Please design the piece that passes current from a motor brush's copper braid into its brass guide. Datum is the guide's outer end face, 16.6 mm across. The guide's way is 12.6 x 8.1 mm, with a 10.5 round through it. A 1.6 mm braid is soldered to the piece at the centre. The brush spring, 9.6 mm outside, pushes outward on it with 4 N, and the brush with its fittings stays more than 20 mm below the datum. A plastic cap with a 17 mm bore closes over the top; it creeps when hot, so the contact may not depend on its pressure. Current is 6 A lasting and 24 A for two seconds. A fitter pulls brush, spring and this piece out together by hand. 8,000 a year.

Since the cap can't supply the contact force, the plate brings its own. It is 0.4 mm phosphor bronze strip, blanked and formed, then tinned for soldering and contact. The 9.6 x 13 plate bridges the narrow side of the way and lies inside the cap's bore, with a 2 mm hole for the braid. Two ears, 7.5 wide and 10 long to a knee, go down into the way on either side of the spring. Each is drawn in by 0.4 mm when fitted. One newton bends an ear by 10³ / (3 x 110,000 x 0.04) = 0.076 mm. Nothing clamps the plate, so it bows too: from its middle to the ear, 5.8 long and 13 wide, it adds 10² x 5.8 / (110,000 x 0.069) = 0.076 mm. Each ear therefore presses with 0.4 / 0.152, about 2.6 N, still well over the 1 N that a tinned contact needs. The ears also stop the plate turning. Below the knee another 2 mm bends inward, so they find the way easily. The bends have an inside radius of 0.8, twice the sheet.

The part in build123d (millimetres):

```python
"""Contact plate. The braid is soldered into it. Two ears spring against the brush way with about 2.6 N each, carry the current and stop it turning; the cap only keeps it in"""

import math
from build123d import *

BRUSH, BRUSH_PLAY = (12.5, 8, 25), 0.1                   # IEC 60136
CONTACT, CONTACT_BEND_R, BRAID_HOLE = (9.6, 13, 0.4), 0.8, 2
EAR_W, EAR_L, EAR_TIP, EAR_LEAN, EAR_TURN, EAR_PRESS = 7.5, 10, 2, 4, 30, 0.4


def polar(r, angle):
    return r * math.cos(math.radians(angle)), r * math.sin(math.radians(angle))


EAR_X = (BRUSH[0] + BRUSH_PLAY - CONTACT[2]) / 2 + EAR_PRESS - EAR_L * math.sin(math.radians(EAR_LEAN))
CONTACT_CORNER = 1

width, length, sheet = CONTACT
root = Vector(EAR_X, sheet / 2)
knee = root + Vector(polar(EAR_L, EAR_LEAN - 90))
tip = knee + Vector(polar(EAR_TIP, EAR_LEAN - EAR_TURN - 90))
with BuildPart() as plate:
    with BuildSketch():
        RectangleRounded(width, length, CONTACT_CORNER)
    extrude(amount=sheet)
    with BuildSketch(Plane.XZ):
        with BuildLine():
            FilletPolyline((0, sheet / 2), root, knee, tip, radius=CONTACT_BEND_R + sheet / 2)
        trace(line_width=sheet)
        mirror(about=Plane.YZ)
    extrude(amount=EAR_W / 2, both=True)
    Hole(BRAID_HOLE / 2)

result = plate.part
```
